- Covers one side of a robot's forearm. The same piece must fit both sides: over a belt drive on one, over a coil of moving leads on the other.
- Datum: the middle of the cover on the forearm's flat face, x along the forearm.
- The face has round ends of R47 about x = ±193.
- M4 threads at x = −167, 0 and 167, y = ±41.5.
- A gasket of 0.8 mm, as squeezed, lies under it.
- Two belt pulleys, up to 32 mm across, stand 19.5 mm out of the face at x = −193 and x = 3.5. The leads stand out less.
- Knocks, coolant and grinding dust. It rides on the arm, so it should be light.
- 400 a year.

The pulleys set the height. The cover stands 24 mm high with a 3.5 mm roof, so with the gasket there is 21.3 mm inside and 1.8 mm of air over the pulleys.

It is cast in A356 round one core: light, tough enough for knocks, and cheap in patterns. The ends are R46, 1 mm inside the forearm's edge. The walls are 4 mm thick with 1° of draft, and the outer edge is rounded by 9 mm.

Six screws sit in open slots 8 mm wide, on ears 8 mm thick, so short M4 screws reach the threads and their heads lie sunk. Bosses of R7.5 close the slots off from the belt. The shape is symmetric end to end and so fits either side. The joint is faced flat for the gasket, and the screw seats are cut.

The model, in CadQuery:

```python
"""Side cover. z = 0 is its joint face, which lies on the gasket, 0.8 mm out from the forearm's face."""

import math
import cadquery as cq

DRAFT = 1
CLEAR = {3: 3.4, 4: 4.5, 5: 5.5, 6: 6.6, 8: 9, 10: 11, 16: 18}


def grid(us, vs):
    return [(u, v) for u in us for v in vs]


def both(size):
    return -size, size


COVER_WALL, COVER_EAR, NOTCH_W = 4, 8, 8
FORE_SPAN = 386
SIDE_COVER_R, SIDE_COVER_H = 46, 24
SIDE_SPOTS = grid((-167, 0, 167), both(41.5))


def notches(spots, width, floor, top, taper=0):
    """Open slots, each from its spot outward; for a screw's head they run twice their width."""
    run = 2 * width
    return (
        cq.Workplane("XY", origin=(0, 0, floor))
        .pushPoints([(x, y + math.copysign(run / 2, y)) for x, y in spots])
        .slot2D(run + width, width, 90)
        .extrude(top - floor, taper=-taper)
    )


def stadium(z, inset=0):
    width = 2 * (SIDE_COVER_R - inset)
    return cq.Workplane("XY", origin=(0, 0, z)).slot2D(FORE_SPAN + width, width)


def cap_skin(height, edge):
    """A cover with a drafted wall and a round edge."""
    return stadium(-2).extrude(height + 2, taper=DRAFT).faces(">Z").edges().fillet(edge)


def cap_room(height, edge, spots, reach):
    """Its inside, drafted, round the screws' bosses."""
    return (
        stadium(-4, COVER_WALL)
        .extrude(height + 4 - COVER_WALL, taper=DRAFT)
        .faces(">Z")
        .edges()
        .fillet(max(edge - COVER_WALL, 3))
        .cut(notches(spots, 2 * reach, -5, height, DRAFT))
    )


def notched_cover(skin, room, spots):
    upper = cq.Workplane("XY").box(600, 200, 50, centered=(True, True, False))
    holes = cq.Workplane("XY").pushPoints(spots).circle(CLEAR[4] / 2).extrude(COVER_EAR + 1)
    return (
        skin.cut(room)
        .intersect(upper)
        .cut(notches(spots, NOTCH_W, COVER_EAR, 40))
        .cut(holes)
    )


edge = 9
result = notched_cover(
    cap_skin(SIDE_COVER_H, edge),
    cap_room(SIDE_COVER_H + 0.5, edge, SIDE_SPOTS, NOTCH_W / 2 + 3.5),
    SIDE_SPOTS,
)
```
